- Outer half of the insulator around an M8 terminal stud at 400 V.
- Datum: the outer face of the earthed steel bracket that the stud passes through. A soft washer, 0.5 mm thick with a 19 mm bore, lies on it, and the cap rests on that.
- From the bracket's 14.5 mm square hole comes the spigot of the inner half: 14 mm square with 2 mm corners, reaching 6 mm from the datum. It must not be loaded on its end.
- On the cap's outer face sit a washer, 16 mm across, and the nut that clamps the whole insulator, at 6 Nm or about 3.8 kN.
- Creepage 6.3 mm and clearance 5.5 mm at least from washer and stud to bracket.
- Warm, dry air.
- 2,000 a year.

What needs covering is the joint where the stud leaves the bracket. The cap has a square socket, 14.5 mm wide and 6.5 mm deep, that overlaps the spigot by 5.5 mm. Any path from the stud to the steel has to go round the spigot's end and back along its side, more than 8 mm. The socket's floor stays 1 mm clear of the spigot, so the nut's force goes through the cap's rim to the soft washer.

I make it of steatite, dry-pressed along the bore and fired; bore and socket both open along the pressing direction. It is 28 mm across, which leaves at least 4.5 mm of wall at the socket's corners, and 13 mm high, so 6.5 mm of ceramic stands under the nut. Outside, the path from washer to bracket is about 19 mm.

The bore is 8.5 mm, loose on the stud. The round edges have 0.5 mm chamfers against chipping.

The model, in build123d:

```python
"""Bushing cap. z = 0 is the rim's face on the soft washer, 0.5 mm out from the bracket's face; z points away from the bracket."""

from build123d import *

ON_Z = (Align.CENTER, Align.CENTER, Align.MIN)
CERAMIC_EDGE = 0.5
BUSH_D = 28
CAP_H = 13
BUSH_BORE = 8.5
SPIGOT_R = 2
SPIGOT_HOLE = 14.5
SOCKET_H = 6.5


def ring(d, bore, height, edge=0):
    with BuildPart() as part:
        Cylinder(d / 2, height, align=ON_Z)
        Hole(bore / 2)
        if edge:
            chamfer(part.edges().filter_by(GeomType.CIRCLE), edge)
    return part.part


with BuildPart() as cap:
    add(ring(BUSH_D, BUSH_BORE, CAP_H, CERAMIC_EDGE))
    with BuildSketch():
        RectangleRounded(SPIGOT_HOLE, SPIGOT_HOLE, SPIGOT_R)
    extrude(amount=SOCKET_H, mode=Mode.SUBTRACT)

result = cap.part
```
